House the control board of an unmanned boat below deck, where bilge water may splash or flood it. The board is 80 x 120 mm, with four M3 screws at 70 x 110. Ten cables plug into round panel sockets with M16 threads 10 mm long, fitted from inside; each has a 20 mm flange within and reaches 9 mm in from the wall, and has a nut 22 mm across its corners outside. The case is screwed to a plywood shelf by four M4 screws, 140 mm apart athwart and 150 fore and aft. Between battery and bulkhead there are 185 mm fore and aft, and the shelf is 220 wide. A flat lid closes it over a foam seal with M4 screws. Two are made a year.

I print the box in ASA on its floor, with solid walls, since infill would let water creep through. It measures 170 mm fore and aft, 120 athwart and 56 high, with 4 mm walls and a 3 mm floor.

Five sockets go in each long side at 28 mm pitch, which leaves 6 mm between nuts for a spanner. Their centres are 39 mm up, well above the board. The inside is 112 mm wide, so the sockets' tails end 7 mm outside the board's edges and the board drops straight in. It stands on four posts with heat-set inserts, 7 mm above the floor, clear of any water on the floor. The corners are thickened for the lid's inserts, so these stay outside the sealed room. Four 5 mm ears take the shelf screws, also outside, so no hole goes through the floor.

The part in CadQuery (millimetres):

```python
"""Control case."""

import math
import cadquery as cq

SIDES = (-1, 1)
CLEAR = {2: 2.4, 3: 3.4, 4: 4.5, 5: 5.5, 8: 8.5}  # clearance holes
CASE = (120, 170, 56)
CASE_WALL = 4
CASE_FLOOR = 3
CASE_R = 7
CASE_EAR = (18, 16, 5)
CASE_EAR_AT = (70, 75)
CASE_PORT_Z = 39
CASE_PORT_PITCH = 28
PORTS_A_SIDE = 5
PANEL_SOCKET = 16
MAIN_BOARD_Z = 10
MAIN_BOARD_HOLES = (35, 55)

CASE_EARS = [(along * CASE_EAR_AT[0], side * CASE_EAR_AT[1]) for along in SIDES for side in SIDES]
CASE_CORNERS = [(along * (CASE[0] / 2 - CASE_R), side * (CASE[1] / 2 - CASE_R)) for along in SIDES for side in SIDES]
BOARD_SCREWS = [(along * MAIN_BOARD_HOLES[0], side * MAIN_BOARD_HOLES[1]) for along in SIDES for side in SIDES]


def case_window():
    """The inside of the case, with its corners left solid for the lid screws."""
    x, y = CASE[0] / 2 - 2 * CASE_R + 1, CASE[1] / 2 - 2 * CASE_R + 1
    floor = cq.Workplane("XY", origin=(0, 0, CASE_FLOOR))
    return (
        floor.rect(2 * x, CASE[1] - 2 * CASE_WALL)
        .extrude(CASE[2])
        .union(floor.rect(CASE[0] - 2 * CASE_WALL, 2 * y).extrude(CASE[2]))
        .edges("|Z")
        .edges(cq.selectors.BoxSelector((-x - 1, -y - 1, 0), (x + 1, y + 1, 2 * CASE[2])))
        .fillet(3)
    )


ears = (
    cq.Workplane("XY")
    .pushPoints([(math.copysign(CASE[0] / 2 + CASE_EAR[0] / 2 - 2, x), y) for x, y in CASE_EARS])
    .rect(CASE_EAR[0] + 4, CASE_EAR[1])
    .extrude(CASE_EAR[2])
    .edges("|Z")
    .fillet(3)
    .cut(cq.Workplane("XY").pushPoints(CASE_EARS).circle(CLEAR[4] / 2).extrude(CASE_EAR[2]))
)

case = (
    cq.Workplane("XY")
    .rect(*CASE[:2])
    .extrude(CASE[2])
    .edges("|Z")
    .fillet(CASE_R)
    .cut(case_window())
    .union(ears)
    .union(cq.Workplane("XY").pushPoints(BOARD_SCREWS).circle(4).extrude(MAIN_BOARD_Z))
)

# heat-set inserts M3
case = case.cut(cq.Workplane("XY", origin=(0, 0, MAIN_BOARD_Z)).pushPoints(BOARD_SCREWS).circle(2).extrude(-7))

# heat-set inserts M4
case = case.cut(cq.Workplane("XY", origin=(0, 0, CASE[2])).pushPoints(CASE_CORNERS).circle(2.5).extrude(-10))

# panel sockets M16
case = case.cut(
    cq.Workplane("YZ", origin=(0, 0, CASE_PORT_Z))
    .rarray(CASE_PORT_PITCH, 1, PORTS_A_SIDE, 1)
    .circle((PANEL_SOCKET + 0.3) / 2)
    .extrude(CASE[0], both=True)
)

result = case
```
